Around the rubber cord of a large vacuum joint goes a part that keeps the cord in place, backs it against slight overpressure and takes clamp load outside it. On the joint's axis and mid-plane, the cord is 6.95 mm thick and 338.9 mm across its outside, give or take 0.5 mm; a garter spring of 2.2 mm coil, pulling 6 N, lies outside it on a 343.6 mm centre circle and must not stand out of the rim; and two flat flange faces close to 5.5 to 5.6 mm apart with up to 39 kN. As they close, the cord swells outwards by about 1.1 mm a side and the part must follow, then return; it is fitted by hand over the cord, weighs 100 g at most, works in room air at up to 150 °C, and 1,000 are made a year.

A closed hoop could not follow the cord outwards, so this one is open, with a 4.5 mm split. A cord 0.5 mm under size closes that by only 1.6 mm, and full swelling widens it to about 11 mm.

The section is the same all round, which suits a drawn aluminium extrusion, rolled into a coil and sawn into hoops. Cutting each from plate would waste nearly all of it. It weighs 48 g; steel would weigh 140 g.

The inner edge is hollowed to a 3.6 mm radius, just over half the cord, and overhangs it by 0.7 mm to hold it. Its rims are rounded to 0.4 mm. The rim, 346 mm across, has a groove 2.4 mm wide and 2.3 mm deep that sinks the spring 0.1 mm.

Thickness is 5.55 ± 0.05 mm, to match the gap. The neck between hollow and groove is 1.25 mm; 39 kN puts 29 MPa on it, about 140 with bending.

CAD program (FreeCAD, mm):

```python
"""Outer ring. An open hoop whose hollow inner edge cups the O-ring; it starts at the split, on +X."""

from math import atan2, cos, degrees, radians, sin, sqrt

import FreeCAD as App
import Part
from FreeCAD import Vector

WEB = 5.6  # ISO 320: the most that lies between the closed flange faces
WEB_TOL = 0.05  # each way, on both metal rings
RIB_T = WEB - WEB_TOL  # the stop: 5.6 +0/-0.1 squeezes the fitted cord by 20%
FREE_D, FREE_CORD = 320, 7  # metric O-ring as sold
SEAT_D = 325  # root of the inner ring's hollow, stretches the O-ring by 1.6%
CORD = round(FREE_CORD * sqrt(FREE_D / SEAT_D), 2)  # thinned by the stretch
SEAT_R = 3.6  # just over half the cord, so that no gas is trapped at the root
SEAT_DEPTH = 0.7
RIM_R = 0.4  # on the rims of both hollows, over which the rubber is drawn
SEAL_D = SEAT_D + CORD
OUTER_D = 346
OUTER_T = RIB_T  # the spacer: takes the clamps' load outside the seal
CUP_D = SEAL_D + CORD
OUTER_BORE_D = CUP_D - 2 * SEAT_DEPTH
OUTER_W = (OUTER_D - OUTER_BORE_D) / 2
OUTER_MEAN_R = (OUTER_D - OUTER_W) / 2
GROOVE_W = 2.4  # round the rim, for the garter spring
GROOVE_DEPTH = 2.3  # sinks the spring under the rim
CORNER_R = 0.4  # of the extrusion
SPLIT = 4.5  # lets the ring open over the cord and never butts; the rolls leave no less
OUTER_ARC = 360 - degrees(SPLIT / OUTER_MEAN_R)


def arc_points(x, z, r, start, end):
    """Start, middle and end of an arc about (x, z) on the XZ plane, angles in degrees from +X."""
    angles = [radians(a) for a in (start, (start + end) / 2, end)]
    return [Vector(x + r * cos(a), 0, z + r * sin(a)) for a in angles]


# centres of the arcs
seat_x = CUP_D / 2 - SEAT_R
rim_x = OUTER_BORE_D / 2 + RIM_R
rim_z = sqrt((SEAT_R + RIM_R) ** 2 - (rim_x - seat_x) ** 2)
rim_angle = degrees(atan2(rim_z, rim_x - seat_x))
inner_x = OUTER_BORE_D / 2 + CORNER_R
outer_x = OUTER_D / 2 - CORNER_R
corner_z = OUTER_T / 2 - CORNER_R
groove_x = OUTER_D / 2 - GROOVE_DEPTH + GROOVE_W / 2
lip_z = GROOVE_W / 2 + CORNER_R

# the profile's arcs in order, from the hollow over the top to the groove and back underneath
arcs = [
    arc_points(seat_x, 0, SEAT_R, -rim_angle, rim_angle),
    arc_points(rim_x, rim_z, RIM_R, 180 + rim_angle, 180),
    arc_points(inner_x, corner_z, CORNER_R, 180, 90),
    arc_points(outer_x, corner_z, CORNER_R, 90, 0),
    arc_points(outer_x, lip_z, CORNER_R, 0, -90),
    arc_points(groove_x, 0, GROOVE_W / 2, 90, 270),
    arc_points(outer_x, -lip_z, CORNER_R, 90, 0),
    arc_points(outer_x, -corner_z, CORNER_R, 0, -90),
    arc_points(inner_x, -corner_z, CORNER_R, -90, -180),
    arc_points(rim_x, -rim_z, RIM_R, 180, 180 - rim_angle),
]

# straight lines join the arcs that do not touch
edges = []
for points, following in zip(arcs, arcs[1:] + arcs[:1]):
    edges.append(Part.Arc(*points).toShape())
    if points[-1].distanceToPoint(following[0]) > 1e-6:
        edges.append(Part.LineSegment(points[-1], following[0]).toShape())

profile = Part.Face(Part.Wire(edges))
ring = profile.revolve(Vector(0, 0, 0), Vector(0, 0, 1), OUTER_ARC)

result = ring
Part.show(result)
```
